Behind the grip of a pencil-like beekeeping tool, a cover is needed for the return spring, which also guides the push button and stops it. Taking the grip's rear shoulder as datum, it fits a spigot 4.5 mm across and 4.5 mm long, the last 1 mm of which tapers to 4.2 mm, with three grooves 0.15 mm deep at 1.1, 2.0 and 2.9 mm, and meets a 6 mm barrel; the spring inside is 3.4 mm across, the button's stem is 3.7 mm, and the underside of its 6 mm head rests at 35.5 mm and must stop after 6 mm of travel under a 10 N press. It must stay on when the tool is washed in warm water and alcohol, and 300,000 are made a year.

The stop position fixes the length: 35.5 less 6 is 29.5 mm. I mould the tube in natural PP and strip it along its axis off a tapered core.

The seat is 4.4 mm across for the spigot's whole length and has no draft, which gives an even 0.1 mm of press as far as the spigot's taper. Three beads, 0.1 mm high, drop into the grooves and are low enough to strip off the core. Behind the seat the bore narrows by half a degree a side to 3.96 mm. That puts the tight end where the stem needs guiding, with 0.26 mm of play.

The outside tapers too, from 6 to 5.5 mm, so the wall stays close to 0.8 mm. With the rear edge rounded at 0.5 mm, a ring of 3.5 mm² is left for the button's head; 10 N on it is 2.9 MPa. A pad 0.1 mm high at the mouth takes the gate.

The model, in OpenSCAD:

```openscad
// Housing. Origin: on the axis at its mouth. The narrow end of the bore guides the button.

$fn = 96;

BARREL_D = 6;
DRAFT_ANGLE = 0.5;
DRAFT = tan(DRAFT_ANGLE);
PRESS = 0.1;  // interference of the tight fits as seated
LEAD_IN = 0.2;  // chamfers and root radii at the fits
BEAD_H = 0.3;
REAR_SPIGOT_D = 4.5;
REAR_SPIGOT_L = 4.5;
RINGS = 3;  // grooves that the housing's beads snap into
RING_AT = 2;
RING_PITCH = 0.9;
RING_L = 0.7;
RING_DEPTH = 0.15;
HOUSING_L = 29.5;
HOUSING_EDGE = 0.5;
PAD_W = 1.5;
PAD_L = 1.5;
PAD_H = 0.1;

r = BARREL_D / 2;
seat = (REAR_SPIGOT_D - PRESS) / 2;

// Half section: radius along x, length along y
module wall() {
    edge_y = HOUSING_L - HOUSING_EDGE;
    edge_x = r - edge_y * DRAFT - HOUSING_EDGE / cos(DRAFT_ANGLE);
    steps = $fn / 4;

    polygon(concat(
        [
            [seat + LEAD_IN, 0],
            [seat, LEAD_IN],
            [seat, REAR_SPIGOT_L],
            [seat - (HOUSING_L - REAR_SPIGOT_L) * DRAFT, HOUSING_L],
        ],
        // rounded outer edge, tangent to the end face and the drafted outside
        [
            for (i = [0 : steps])
                let (a = i * (90 - DRAFT_ANGLE) / steps)
                [edge_x + HOUSING_EDGE * sin(a), edge_y + HOUSING_EDGE * cos(a)]
        ],
        [[r, 0]]
    ));

    for (i = [0 : RINGS - 1])
        translate([
            REAR_SPIGOT_D / 2 - RING_DEPTH + BEAD_H,
            RING_AT + (i - (RINGS - 1) / 2) * RING_PITCH
        ])
            scale([BEAD_H, RING_L / 2])
                circle(r = 1);
}

module housing() {
    rotate([0, 90, 0])
        rotate_extrude()
            wall();
}

module pad() {
    corner = PAD_W / 3;

    translate([0, -(r + PAD_H), 0])
        rotate([-90, 0, 0])
            linear_extrude(height = 4 * PAD_H)
                hull() {
                    translate([0, -PAD_W / 2])
                        square([PAD_L - corner, PAD_W]);
                    for (side = [-1, 1])
                        translate([PAD_L - corner, side * (PAD_W / 2 - corner)])
                            circle(r = corner);
                }
}

union() {
    housing();
    pad();
}
```
